- Joins a drone's motor to its arm and shelters the motor controller.
- Datum: rotor axis (z, up) where it crosses the arm's axis; x points outward.
- The arm is a carbon tube, 40 mm outside and 38 inside. It ends at x = -70 and has a 3.3 mm hole underneath at x = -108, which sets its angle.
- Two 4 mm supply wires and a 2.5 mm signal pair come in through the arm. A silicone plug, pressed into a 38 mm bore from x = -53 to -48, seals round them.
- The motor's foot, 50 mm across, seats at z = 11, with M4 threads on a 21 mm radius at 45° and so on. Inside 21 mm diameter the seat stays open. Three phase wires come down at x = -33.
- The spinning can is 89 mm across; its underside is at z = 13.5.
- The controller, 62 × 62 × 11 mm over its screw ears, lies on a lid at z = -20.4, with M3 screws on a 40 mm radius at 62°, 112°, 248° and 298°.
- A light lens, 42 × 13 mm, ends at x = 55, z -19 to -6.
- 80 N thrust, 2.7 N m; IP54; 720 a year.

The pod carries thrust, sheds heat and keeps water out, so I mill it from one block of aluminium 6061-T6. The pocket opens downwards, where the lid closes it. Its corners have radii that a cutter can make.

The drum is 90 mm across, about as wide as the can above it, with 2 mm walls. Its top lies at z = 12, 1.5 mm below the can.

The neck takes in 50 mm of the tube. A level saw cut splits about the outer 30 mm, where four M4 screws pinch it, two on each side. A blind rivet through the tube's hole fixes the angle, so keeping the rotor upright does not rely on friction. Motor torque acts about the rotor's axis and bends the neck sideways. Behind the tube's end the neck is 43 mm outside and 38 inside. There 80 N × 70 mm and, at right angles to it, the motor's 2.7 N m together give about 2 MPa.

Seven grooves in each side of the neck leave fins 1.8 mm thick for cooling. Four 5 mm bosses reach down to the lid and limit how far its seal is squeezed.

CAD program (build123d, mm):

```python
"""Pod housing."""

import math
from build123d import *

TUBE_D = 40
TUBE_BORE = 38
TUBE_PLAY, LEAD_IN = 0.1, 0.5  # seats for ground carbon tube
PITCH = {3: 0.5, 4: 0.7, 5: 0.8}
CLEAR = {3: 3.4, 4: 4.5, 5: 5.5}
PINCH_SEAT = 8.5  # spot face for an M4 head
THIN_GASKET_GAP = 1.4
POD_STOP = 5
SLIT = 2
LUG_HALF = 6
POD_R, POD_TOP, POD_BOTTOM, POD_WALL, POD_CEILING, NOSE_CEILING = 45, 12, -19, 2, 9, 3
NOSE_X, NOSE_HALF, NOSE_SLOPE, POD_BLEND, POCKET_CORNER = 55, 26, 9, 6.5, 5.5
NECK_FROM, NECK_TO, NECK_R, WING_Y, WING_HALF, TUBE_STOP = -120, -46, 21.5, 29, 5, -70
NECK_HOLLOW, NECK_WAY = TUBE_BORE, 18
PINCH_XS, PINCH_Y, SAW_D, SAW_X = (-114, -102), 25, 100, -134
RIVET_X = -108
RIVET_HOLE = 3.3
FINS, FIN_FIRST, FIN_PITCH, FIN_GAP, FIN_ROOT = 7, -85, 5.8, 4, 21.7
COVER_SCREW_R, COVER_SCREW_ANGLES, COVER_BOSS, COVER_THREAD = 40, (62, 112, 248, 298), 4.5, 8
COVER_Z = POD_BOTTOM - THIN_GASKET_GAP
LENS_W = 42
LENS_H = 13
PHASE_AT = (-33, 0)
PHASE_D = 10
MOTOR_SEAT_Z, MOTOR_SCREW_R = 11, 21
CARRIER_FLANGE = (50, 5)
BEARING_LIP = 21
MIN, MAX = Align.MIN, Align.MAX
UP, DOWN = (Align.CENTER, Align.CENTER, MIN), (Align.CENTER, Align.CENTER, MAX)
CUT = Mode.SUBTRACT


def polar(r, angle):
    return r * math.cos(math.radians(angle)), r * math.sin(math.radians(angle))


def diagonal(r):
    return [polar(r, 45 + 90 * k) for k in range(4)]


def outline(points, plane=Plane.XY, radius=0):
    """A closed sketch through points, with round corners if radius is given."""
    with BuildSketch() as sketch:
        with BuildLine():
            Polyline(*points, close=True)
        make_face()
        if radius:
            fillet(sketch.vertices(), radius)
    return plane * sketch.sketch


def tapped(d, depth):
    """A blind thread under each active location, with the drilled room below it."""
    Cylinder(d / 2, depth, align=DOWN, mode=CUT)
    Cylinder((d - PITCH[d]) / 2, depth + 3 * PITCH[d], align=DOWN, mode=CUT)


def tube_seat(d, depth, play=TUBE_PLAY):
    """A bore with a lead-in for a tube, under each active location."""
    r = (d + play) / 2
    Cylinder(r, depth, align=DOWN, mode=CUT)
    Cone(r, r + LEAD_IN, LEAD_IN, align=DOWN, mode=CUT)


def cheeked(radius, out, half, sides):
    """A circle drawn out by tangents to a flat lug at each of the angles in sides."""
    touch = polar(radius, math.degrees(math.atan2(half, out) + math.acos(radius / math.hypot(out, half))))
    lug = outline([(0, 0), (touch[0], -touch[1]), (out, -half), (out, half), touch])
    with BuildSketch() as sketch:
        Circle(radius)
        for side in sides:
            add(lug.rotate(Axis.Z, side))
    return sketch.sketch


def pinch(seat=LUG_HALF):
    """M4 holes across a slit at each active location: spot face and clearance above, thread below."""
    Cylinder(4 / 2, 20, align=DOWN, mode=CUT)
    Cylinder(CLEAR[4] / 2, 20, align=UP, mode=CUT)
    with Locations((0, 0, seat)):
        Cylinder(PINCH_SEAT / 2, 20, align=UP, mode=CUT)


COVER_SCREWS = [polar(COVER_SCREW_R, a) for a in COVER_SCREW_ANGLES]
PINCHES = [(x, side * PINCH_Y) for x in PINCH_XS for side in (1, -1)]
FIN_XS = [FIN_FIRST + k * FIN_PITCH for k in range(FINS)]


def drum(inset, nose=True):
    """The pod seen from above: the drum, its nose and the root of its neck."""
    with BuildSketch() as sketch:
        Circle(POD_R - inset)
        if nose:
            Rectangle(NOSE_X - inset, 2 * (NOSE_HALF - inset), align=(MIN, Align.CENTER))
        Rectangle(-NECK_TO - inset, 2 * (WING_Y - inset), align=(MAX, Align.CENTER))
    return sketch.sketch


def pod_plan():
    plain = drum(0)
    with BuildSketch() as sketch:
        add(plain)
        fillet(sketch.vertices().filter_by(lambda v: abs(math.hypot(v.X, v.Y) - POD_R) < 0.01), POD_BLEND)
        fillet(sketch.vertices().group_by(Axis.X)[-1], NOSE_HALF - LENS_W / 2)
    return sketch.sketch


def pod_room(nose=True, wall=POD_WALL):
    plain = drum(wall, nose)
    with BuildSketch() as sketch:
        add(plain)
        with Locations(COVER_SCREWS):
            Circle(COVER_BOSS, mode=CUT)
        ends = sketch.vertices().group_by(Axis.X)
        fillet(ends[0] + (ends[-1] if nose else []) + sketch.vertices().filter_by(lambda v: any(math.dist((v.X, v.Y), p) < COVER_BOSS + 0.01 for p in COVER_SCREWS)), POCKET_CORNER)
    return sketch.sketch


plan, room, vault, neck = pod_plan(), pod_room(), pod_room(nose=False), cheeked(NECK_R, WING_Y, WING_HALF, [0, 180])
slope = outline([(NOSE_X - NOSE_SLOPE, POD_TOP), (NOSE_X, POD_TOP), (NOSE_X, POD_TOP - NOSE_SLOPE)], Plane.XZ)
with BuildPart() as part:
    extrude(Pos(Z=POD_BOTTOM) * plan, POD_TOP - POD_BOTTOM, (0, 0, 1))
    extrude(Plane.YZ.offset(NECK_FROM) * neck, NECK_TO - NECK_FROM, (1, 0, 0))
    extrude(slope, NOSE_HALF, both=True, mode=CUT)
    extrude(Pos(Z=POD_BOTTOM) * room, NOSE_CEILING - POD_BOTTOM, (0, 0, 1), mode=CUT)
    extrude(vault, POD_CEILING, (0, 0, 1), mode=CUT)
    with Locations((0, 0, MOTOR_SEAT_Z)):
        Cylinder(CARRIER_FLANGE[0] / 2, POD_TOP, align=UP, mode=CUT)
        Hole(BEARING_LIP / 2)
        with Locations(diagonal(MOTOR_SCREW_R)):
            Hole(CLEAR[4] / 2)
        with Locations(PHASE_AT):
            Hole(PHASE_D / 2)
    with Locations([Location((x, y, COVER_Z), (180, 0, 0)) for x, y in COVER_SCREWS]):
        Cylinder(POD_STOP / 2, THIN_GASKET_GAP, align=DOWN)
        tapped(3, COVER_THREAD)
    with Locations((NOSE_X, 0, POD_BOTTOM)):
        Box(12, LENS_W, LENS_H, align=(MAX, Align.CENTER, MIN), mode=CUT)
    with Locations(Location((NECK_FROM, 0, 0), (0, -90, 0))):
        tube_seat(TUBE_D, TUBE_STOP - NECK_FROM)
    with Locations((RIVET_X, 0, -NECK_R)):
        Hole(RIVET_HOLE / 2, NECK_R)
    with Locations(Plane.YZ.offset(NECK_FROM)):
        Cylinder(NECK_HOLLOW / 2, NECK_TO - NECK_FROM - POD_WALL, align=UP, mode=CUT)
        Cylinder(NECK_WAY / 2, NECK_TO - NECK_FROM + 2 * POD_WALL, align=UP, mode=CUT)
    with Locations([(x, side * (FIN_ROOT + 5)) for x in FIN_XS for side in (1, -1)]):
        Box(FIN_GAP, 10, 2 * NECK_R, mode=CUT)
    with Locations(PINCHES):
        pinch(WING_HALF)
    with Locations((SAW_X, 0)):
        Cylinder(SAW_D / 2, SLIT, mode=CUT)

result = part.part
```
